Datum: centre of the underside; x right, y rear, z up, mm.
- Base of a benchtop lab reader. It holds the mains parts and carries 20 kg on four feet.
- Warm base plate above, underside at z 44: no contact. It rests on two angle bars, outer faces x ±191.5, M4 at z 32: right y −123, 123, 154; left y 123, −123, −154.
- On the floor: M4 feet (±168, ±152); supply, M3 at x −123.5/−46.5, y −63.5/53.5; 60 mm fan at (−60, −130), M3 on a 50 square, drawing air in through the floor; M4 earth studs (−172, 20), (−172, 50); partition, M4 at x 28, y 0/±140. Leaks right of the partition must escape.
- Front: switch opening 19.2 × 13 at x −155, z 19.
- Rear (x, z): inlet 32 × 27.5 (−140, 23); USB 13 × 12 (−11, 22), M3 at ±13.5; M8 waste port (28, 20); air outlet.
- Room: x ±194, y ±200.
- 200 a year.

Twenty kilograms on four feet is about 50 N each, which a folded tray carries easily. I laser cut one blank of 1.5 mm DC01 steel, fold up four walls and powder coat it, so there is no tooling to buy. Powder insulates, so the seats of the two earth studs are masked and stay bare steel.

The width is 386 mm, which puts the inner faces of the sides against the angle bars. The walls end at z 43.2, leaving 0.8 mm under the warm plate. Front and back run the full width and cover the ends of the sides, which stop 0.5 mm short of them, so the corners need no welding.

A 1.5 mm sheet holds only about two turns of an M4 thread. The feet therefore get 5.4 mm holes for clinch nuts. Nine slots 4 mm wide, cut straight into the floor, serve as the fan's guard, and eleven upright slots at the rear let the air out. Two 8 mm holes at x 55 drain the waste side.

The part in FreeCAD (millimetres):

```python
"""Plinth. A tray whose front and back cover the ends of its sides."""

import math
import FreeCAD as App
import Part
from FreeCAD import Vector

SKIRT = 54
PLINTH_W, PLINTH_D, PLINTH_CORNER, FOOT, SHEET = 386, 366, 3.5, 10, 1.5
FEET = [(x, y) for x in (-168, 168) for y in (-152, 152)]
SIDE_SCREW_Y, SIDE_SCREW_Z = (-123, 123, 154), 42
ANGLE_HOLES = (-140, 0, 140)
ANGLE_GAUGE = 17
BREAK = 0.8  # nylon washers keep the warm base plate off the plinth
PLINTH_TOP = SKIRT - BREAK
PARTITION_X = 11
WEEP_HOLES = [(55, y) for y in (-78, 160)]
SWITCH_AT = (-155, 29)
SWITCH_CUT = (19.2, 13)
INLET_AT, USB_AT, WASTE_AT, EXHAUST_X = (-140, 33), (-11, 32), (28, 30), -74  # back panel
SUPPLY_AT, FAN_AT = (-85, -5), (-60, -130)
STUDS = [(-172, 50), (-172, 20)]
SUPPLY_HOLES = [(SUPPLY_AT[0] + x, SUPPLY_AT[1] + y) for x in (-38.5, 38.5) for y in (-58.5, 58.5)]
FAN_HOLES = [(FAN_AT[0] + x, FAN_AT[1] + y) for x in (-25, 25) for y in (-25, 25)]
Z = Vector(0, 0, 1)


def block(x, y, z):
    return Part.makeBox(abs(x[1] - x[0]), abs(y[1] - y[0]), abs(z[1] - z[0]), Vector(min(x), min(y), min(z)))


def rounded_block(span, length, bottom, top, radius):
    """A block along y, its two long bottom edges rounded."""
    body = block((-span / 2, span / 2), (-length / 2, length / 2), (bottom, top))
    edges = [e for e in body.Edges if e.CenterOfMass.z < bottom + 0.01 and abs(e.CenterOfMass.x) > 1]
    return body.makeFillet(radius, edges)


def channel(span, length, height):
    """A sheet along y with both sides bent up."""
    outside = rounded_block(span, length, 0, height, 2 * SHEET)
    return outside.cut(rounded_block(span - 2 * SHEET, length, SHEET, height, SHEET))


# Cutters through a sheet that lies on XY
def round_hole(x, y, d):
    return Part.makeCylinder(d / 2, SHEET, Vector(x, y, 0))


def window(x, y, width, height):
    return block((x - width / 2, x + width / 2), (y - height / 2, y + height / 2), (0, SHEET))


def slot(x, y, length, width, turn=0):
    r = width / 2
    a = length / 2 - r
    outline = Part.Wire([
        Part.makeLine(Vector(-a, -r, 0), Vector(a, -r, 0)),
        Part.Arc(Vector(a, -r, 0), Vector(a + r, 0, 0), Vector(a, r, 0)).toShape(),
        Part.makeLine(Vector(a, r, 0), Vector(-a, r, 0)),
        Part.Arc(Vector(-a, r, 0), Vector(-a - r, 0, 0), Vector(-a, -r, 0)).toShape(),
    ])
    body = Part.Face(outline).extrude(Vector(0, 0, SHEET))
    return body.rotated(Vector(0, 0, 0), Z, turn).translated(Vector(x, y, 0))


def upright(cutters, y):
    """Stand cutters up, from y towards the front."""
    body = Part.makeCompound(cutters)
    body.Placement = App.Placement(Vector(0, y, -FOOT), App.Rotation(Vector(1, 0, 0), 90))
    return body


high, corner = PLINTH_TOP - FOOT, PLINTH_CORNER
sheets = [
    channel(PLINTH_W, PLINTH_D - 2 * corner, high),
    channel(PLINTH_D, PLINTH_W - 2 * corner, high).rotated(Vector(0, 0, 0), Z, 90),
]
for side in (-1, 1):
    sheets.append(block((-PLINTH_W / 2, PLINTH_W / 2), (side * PLINTH_D / 2, side * (PLINTH_D / 2 - SHEET)), (corner + 1, high)))
    sheets.append(block((side * PLINTH_W / 2, side * (PLINTH_W / 2 - SHEET)), (2 - PLINTH_D / 2, PLINTH_D / 2 - 2), (corner + 1, high)))
plinth = sheets[0].multiFuse(sheets[1:]).removeSplitter()

floor = []
for places, d in ((FEET, 5.4), (SUPPLY_HOLES + FAN_HOLES, 3.4), (STUDS, 4), ([(PARTITION_X + ANGLE_GAUGE, y) for y in ANGLE_HOLES], 4.5), (WEEP_HOLES, 8)):
    floor += [round_hole(x, y, d) for x, y in places]
for k in range(-4, 5):  # the fan's guard
    floor.append(slot(FAN_AT[0], FAN_AT[1] + 6 * k, 2 * round(math.sqrt(28 ** 2 - (6 * k) ** 2)), 4))
plinth = plinth.cut(Part.makeCompound(floor))

plinth = plinth.cut(upright([window(*SWITCH_AT, *SWITCH_CUT)], SHEET - PLINTH_D / 2))

back = [
    window(*INLET_AT, 32, 27.5),  # IEC 60320 C14 with fuse
    window(*USB_AT, 13, 12),  # USB-B
    round_hole(USB_AT[0] - 13.5, USB_AT[1], 3.4),
    round_hole(USB_AT[0] + 13.5, USB_AT[1], 3.4),
    round_hole(*WASTE_AT, 8.5),
]
back += [slot(EXHAUST_X + 7 * k, 35, 28, 4, 90) for k in range(-5, 6)]
plinth = plinth.cut(upright(back, PLINTH_D / 2))

screws = [
    Part.makeCylinder(4.5 / 2, SHEET, Vector(side * PLINTH_W / 2, side * y, SIDE_SCREW_Z - FOOT), Vector(-side, 0, 0))
    for side in (1, -1) for y in SIDE_SCREW_Y
]
plinth = plinth.cut(Part.makeCompound(screws))

result = plinth
Part.show(result)
```
